The brake in the support of a trunnion table is closed at the back by a plate that is also its cylinder. All depths are from the housing's rear face, which has a 230 mm bore and eight M8 threads on a 254 mm circle, the first at 22.5°. A ring piston, 160 mm inside and 210 outside, rests with its back 9 mm behind that face and is pushed forward by oil at 34.5 bar. Four 8 mm pins on a 185 mm circle must keep it from turning under 575 Nm. A return spring disc is screwed on by twenty M4 screws on a 108 mm circle, 4 mm in front of the face. Oil arrives through the face at radius 123 mm, at the right seen from behind; angles count from there, and the pins start at 45°, the M4 screws at 0°. A 90 mm hub turns in the middle, with a 90 × 110 × 8 mm lip seal. Coolant reaches the outside; 50 a year.

The plate takes the piston's reaction, 3.45 × π/4 × (210² − 160²) = 50.1 kN, or 6.3 kN on each M8 screw. C45, turned in few settings, keeps the cylinder, spigot and seal seat concentric. The outside is painted.

It is 276 across and stands 21 behind the housing, with a spigot that enters 4. The ring cylinder is 13 deep. Behind it 12 of steel remain, less a 0.5 groove that spreads the oil behind the resting piston.

The inlet has a recess for a 6 × 2 O-ring and meets a radial drilling into that groove, plugged at the rim. A second drilling leaves at the top, where air gathers, and ends in a ball bleed screw.

The pins are pressed 7 deep. Each takes 575 / (4 × 0.0925) = 1,550 N. The centre bore is 94, 2 clear of the hub all round.

The part in FreeCAD (millimetres):

```python
"""Rear plate.

The origin is on the axis, 56 in front of the housing's rear face; Z points back, Y up and X to the side where the oil arrives."""

import math

import FreeCAD as App
import Part
from FreeCAD import Vector

NX = Vector(-1, 0, 0)
NY = Vector(0, -1, 0)
PZ = Vector(0, 0, 1)
NZ = Vector(0, 0, -1)


def circle_of(count, diameter, z, start=0.0):
    """Evenly spaced places on a bolt circle about Z."""
    angles = [math.radians(start + 360 * k / count) for k in range(count)]
    return [Vector(diameter / 2 * math.cos(a), diameter / 2 * math.sin(a), z) for a in angles]


G18, G14, G38, G34 = 9.73, 13.16, 16.66, 26.44  # ISO 228 pipe threads
PITCH = {3: 0.5, 4: 0.7, 5: 0.8, 6: 1, 8: 1.25, 10: 1.5, 12: 1.75, 16: 2, 25: 1.5,
         G18: 0.907, G14: 1.337, G38: 1.337, G34: 1.814}
TAP_DRILL = {3: 2.5, 4: 3.3, 5: 4.2, 6: 5, 8: 6.8, 10: 8.5, 12: 10.2, 16: 14, 25: 23.5, G18: 8.8, G14: 11.8, G38: 15.25, G34: 24.5}
CLEARANCE = {3: 3.4, 4: 4.5, 5: 5.5, 6: 6.6, 8: 9, 10: 11, 12: 13.5, 16: 17.5}
COUNTERBORE = {4: 8, 5: 10, 6: 11, 8: 14, 10: 17.5, 12: 20, 16: 26}
HEAD_SINK = {d: d + 1 for d in COUNTERBORE}  # a cap screw's head lies 1 under the face
PLATE_PLAY = 0.2
GLAND_DEPTH = 0.8
TWIST_POINT = 118
BLEED_D = 4
BLEED_THREAD = 11.5
BLEED_CORE = 13.5
SUPPORT_T = 56
SHAFT_COLLAR_D = 90
SUPPORT_REAR_SEAL = (SHAFT_COLLAR_D, 110, 8)
BRAKE_ROOM_D = 230
BRAKE_BORE = 160
BRAKE_D = 210
BRAKE_SHOULDER = 52
BRAKE_BACK = 65
REAR_PLATE_D, REAR_PLATE_BACK, BRAKE_FEED_R, BRAKE_FEED_AT = 276, 77, 123, 65.5
BRAKE_OIL_GROOVE = (BRAKE_BORE + 16, BRAKE_D - 16, BRAKE_BACK, BRAKE_BACK + 0.5)  # spreads the oil behind the piston
REAR_PLATE_SCREWS = circle_of(8, 254, REAR_PLATE_BACK, 22.5)
BRAKE_PINS = circle_of(4, (BRAKE_BORE + BRAKE_D) / 2, BRAKE_OIL_GROOVE[3], 45)  # they take the piston's half of the torque
BRAKE_PIN_D = 8
BRAKE_PIN_GRIP = 7
SPRING_DISC_INNER = circle_of(20, 108, BRAKE_SHOULDER)


def half_section(*corners):
    """Half the section of a turned piece, from corners (diameter, z) or (diameter, z, chamfer)."""
    points = [Vector(c[0] / 2, 0, c[1]) for c in corners]
    outline = []
    for i, (corner, point) in enumerate(zip(corners, points)):
        if len(corner) == 3:
            for neighbour in (points[i - 1], points[(i + 1) % len(points)]):
                outline.append(point + (neighbour - point).normalize() * corner[2])
        else:
            outline.append(point)
    return Part.Face(Part.makePolygon(outline + outline[:1]))


def holes(part, places, way, *steps):
    """Holes from places along way; each step is (diameter, depth)."""
    for d, depth in steps:
        part = part.cut([Part.makeCylinder(d / 2, depth, p, way) for p in places])
    return part


def drilling(part, places, way, d, depth, angle=TWIST_POINT):
    """An oil or air passage that ends in the drill's point."""
    part = holes(part, places, way, (d, depth))
    point = d / 2 / math.tan(math.radians(angle / 2))
    return part.cut([Part.makeCone(d / 2, 0, point, p + way * depth, way) for p in places])


def tapped(part, places, way, d, depth):
    """Blind threads, drilled three pitches deeper."""
    return holes(part, places, way, (d, depth), (TAP_DRILL[d], depth + round(3 * PITCH[d])))


def bleeder(part, place, way, length):
    """The thread and ball seat of a bleed screw, over its drilling."""
    part = holes(part, [place], way, (8, BLEED_THREAD))
    part = drilling(part, [place], way, TAP_DRILL[8], BLEED_CORE)
    return drilling(part, [place], way, BLEED_D, length)


def counterbored(part, places, way, d, through, sink=None):
    return holes(part, places, way, (CLEARANCE[d], through), (COUNTERBORE[d], sink or HEAD_SINK[d]))


BRAKE_FEED = Vector(BRAKE_FEED_R, 0, SUPPORT_T)
BRAKE_PLUG_AT, BRAKE_BLEED_AT = circle_of(4, REAR_PLATE_D, BRAKE_FEED_AT)[:2]  # the feed at the side, the bleed on top

spigot, bore, seal_floor = BRAKE_ROOM_D - PLATE_PLAY, SHAFT_COLLAR_D + 4, REAR_PLATE_BACK - SUPPORT_REAR_SEAL[2]
groove_d0, groove_d1, groove_start, groove_end = BRAKE_OIL_GROOVE
plate = half_section((bore, BRAKE_SHOULDER), (BRAKE_BORE, BRAKE_SHOULDER, 1), (BRAKE_BORE, BRAKE_BACK),
                     (groove_d0, groove_start), (groove_d0, groove_end), (groove_d1, groove_end), (groove_d1, groove_start),
                     (BRAKE_D, BRAKE_BACK), (BRAKE_D, BRAKE_SHOULDER, 1), (spigot, BRAKE_SHOULDER, 0.5),
                     (spigot, SUPPORT_T), (REAR_PLATE_D, SUPPORT_T),
                     (REAR_PLATE_D, REAR_PLATE_BACK, 1.5), (SUPPORT_REAR_SEAL[1], REAR_PLATE_BACK, 0.5),
                     (SUPPORT_REAR_SEAL[1], seal_floor), (bore, seal_floor)).revolve(Vector(0, 0, 0), PZ, 360)
plate = counterbored(plate, REAR_PLATE_SCREWS, NZ, 8, REAR_PLATE_BACK - SUPPORT_T)
plate = tapped(plate, SPRING_DISC_INNER, PZ, 4, 6.5)
plate = holes(plate, [BRAKE_FEED], PZ, (10, 2 * GLAND_DEPTH), (4, BRAKE_FEED_AT + 2 - SUPPORT_T))
plate = holes(plate, BRAKE_PINS, PZ, (BRAKE_PIN_D, BRAKE_PIN_GRIP))
reach = (REAR_PLATE_D - BRAKE_OIL_GROOVE[1]) / 2 + 2
plate = tapped(plate, [BRAKE_PLUG_AT], NX, 6, 9)
plate = drilling(plate, [BRAKE_PLUG_AT], NX, 3.3, reach)
plate = bleeder(plate, BRAKE_BLEED_AT, NY, reach)

result = plate.removeSplitter()
Part.show(result)
```
